On a tool grinder the wheel is trued by passing it over a diamond fixed to the table. This stand holds the diamond.

The diamond has a plain shank, 9.5 mm in diameter and 72 mm long overall. It must be held in two ways:
- level, pointing across the table, 138.5 mm above the table's face, for the face of the wheel
- upright, with its tip about 200 mm above the table, for the rim

The stand is fixed in the table's T-slot by one M12 bolt, which stands 38 mm above the table. Its washer is 24 mm across and 2.5 mm thick, and its nut 8 mm high. A spanner must reach the nut. Tightened to 30 N m, the bolt pulls with about 12.5 kN.

Allow 50 N at the diamond in any direction. Chatter would mark the wheel. The stand is taken off and put back often. 500 a year.

Chatter is the danger, so I want a stiff, damped upright, and cast iron gives both. A sand casting parted at its flat left face needs only simple patterns, and its outer sides have 1 degree of draft.

The upright is an angle section: a 9 mm web on the left and a wall at the back, which is about 16 mm thick at the foot and thickens to about 31 mm under the head. Front and right stay open, so a spanner reaches the nut. The foot is 19 mm thick; with washer and nut it uses 29.5 of the bolt's 38 mm.

The solid head has two crossing seats of 9.6 mm. The level one goes right through at 138.5 mm. The upright one is 23 mm deep and puts the tip at 201 mm. One M5 screw at their crossing clamps the shank in either.

The bolt is 20 mm from the nearest edge of the foot. It holds 12.5 kN x 20 mm = 250 N m, against 10 N m from the diamond.

The part in CadQuery (millimetres):

```python
"""Dresser stand."""

import math
import cadquery as cq

CAST_FILLET, CAST_STOCK, DRAFT, SPOT_FACE_D, SPOT_FACE = 3, 3, 1.5, 25, 1.8
CLEAR = {3: 3.4, 4: 4.5, 5: 5.5, 6: 6.6, 8: 9, 10: 11, 12: 13, 16: 17}
TABLE_Y = 165
TABLE_TOP = 205
SLOT_BOLT_D = 12
WORK_Z = 343.5
STAND_X, STAND_BOLT_X, STAND_W, STAND_Y, STAND_FOOT_H, STAND_WEB = -176, -146, 50, (122, 214), 19, 9
STAND_HEAD_W, STAND_HEAD_Y, STAND_HEAD_Z = 34, (178, 229), (329, 357)
DRESSER_X, DRESSER_Y, DRESSER_D, DRESSER_TOP, DRESSER_L = -158, 208, 9.5, 406, 72


def tan(angle):
    return math.tan(math.radians(angle))


def drill_point(d):
    return d / 2 / tan(59)


def pulled(points, radius, way, angle=0):
    """A section with rounded corners, drawn out along way with its sides leaning in."""
    wire = cq.Wire.makePolygon([cq.Vector(*point) for point in points], close=True)
    wire = wire.fillet2D(radius, wire.Vertices())
    return cq.Workplane(obj=cq.Solid.extrudeLinear(wire, [], cq.Vector(*way), angle))


def cut_rounded(body, tool, radius):
    """Cuts the tool from the body and rounds the rim where their skins cross."""
    skins = [body.val().Shells()[0], tool.val().Shells()[0]]

    def on_rim(edge):
        middle = cq.Vertex.makeVertex(*edge.positionAt(0.5).toTuple())
        return all(middle.distance(skin) < 0.01 for skin in skins)

    return body.cut(tool).edges().filter(on_rim).fillet(radius)


DRESSER_AT = (DRESSER_X - STAND_X, DRESSER_Y - TABLE_Y, WORK_Z - TABLE_TOP)


def stand_casting():
    """Angle-section upright that holds the diamond upright or level at centre height; parted at its left face."""
    front, back = (y - TABLE_Y for y in STAND_Y)
    brow, nape = (y - TABLE_Y for y in STAND_HEAD_Y)
    chin, top = (z - TABLE_TOP for z in STAND_HEAD_Z)
    deck = STAND_FOOT_H + SPOT_FACE

    opening = [(front - 20, deck), (back - 16, deck), (back - 16, chin), (front - 20, chin)]
    hollow = (
        pulled([(STAND_W, y, z) for y, z in opening], 5, (STAND_WEB - STAND_W, 0, 0), DRAFT)
        .faces("<X").edges().fillet(CAST_FILLET)
    )

    side = [(front, -CAST_STOCK), (front, deck + 2), (brow, chin - 7), (brow, top), (nape, top), (nape, chin - 8), (back, 45), (back, -CAST_STOCK)]
    casting = pulled([(0, y, z) for y, z in side], CAST_FILLET, (STAND_W + 1, 0, 0), 1)

    beyond = [(STAND_W, -top), (2 * STAND_W, 0), (STAND_HEAD_W, 2 * top), (STAND_HEAD_W, chin), (STAND_W, deck)]
    face_cut = pulled([(x, front - 1, z) for x, z in beyond], 10, (0, nape - front + 2, 0))

    casting = cut_rounded(casting, face_cut, 2)
    return cut_rounded(casting, hollow, 1.2)


bolt_x = STAND_BOLT_X - STAND_X
head_top = STAND_HEAD_Z[1] - TABLE_TOP
seat_d = DRESSER_D + 0.1
seat_depth = STAND_HEAD_Z[1] - DRESSER_TOP + DRESSER_L

# slot bolt
slot_bolt = (
    cq.Workplane("XY", origin=(bolt_x, 0, 0))
    .circle(CLEAR[SLOT_BOLT_D] / 2)
    .extrude(STAND_FOOT_H + CAST_STOCK)
)
# seat of the nut
nut_seat = (
    cq.Workplane("XY", origin=(bolt_x, 0, STAND_FOOT_H))
    .circle(SPOT_FACE_D / 2)
    .extrude(CAST_STOCK)
)
# upright seat
upright_seat = (
    cq.Workplane("XZ", origin=(DRESSER_AT[0], DRESSER_AT[1], head_top))
    .polyline([(0, 0), (seat_d / 2, 0), (seat_d / 2, -seat_depth), (0, -seat_depth - drill_point(seat_d))])
    .close()
    .revolve(360, (0, 0, 0), (0, 1, 0))
)
# level seat
level_seat = (
    cq.Workplane("XZ", origin=(DRESSER_AT[0], STAND_HEAD_Y[0] - TABLE_Y, DRESSER_AT[2]))
    .circle(seat_d / 2)
    .extrude(STAND_HEAD_Y[0] - STAND_HEAD_Y[1])
)
# clamp screw
clamp_screw = (
    cq.Workplane("YZ", origin=(0, DRESSER_AT[1], DRESSER_AT[2]))
    .circle(5 / 2)
    .extrude(DRESSER_AT[0] - 3.5)
)

foot_stock = cq.Workplane("XY", origin=(0, 0, -10)).box(300, 300, 20)

result = (
    stand_casting()
    .cut(foot_stock)
    .cut(slot_bolt)
    .cut(nut_seat)
    .cut(upright_seat)
    .cut(level_seat)
    .cut(clamp_screw)
)
```
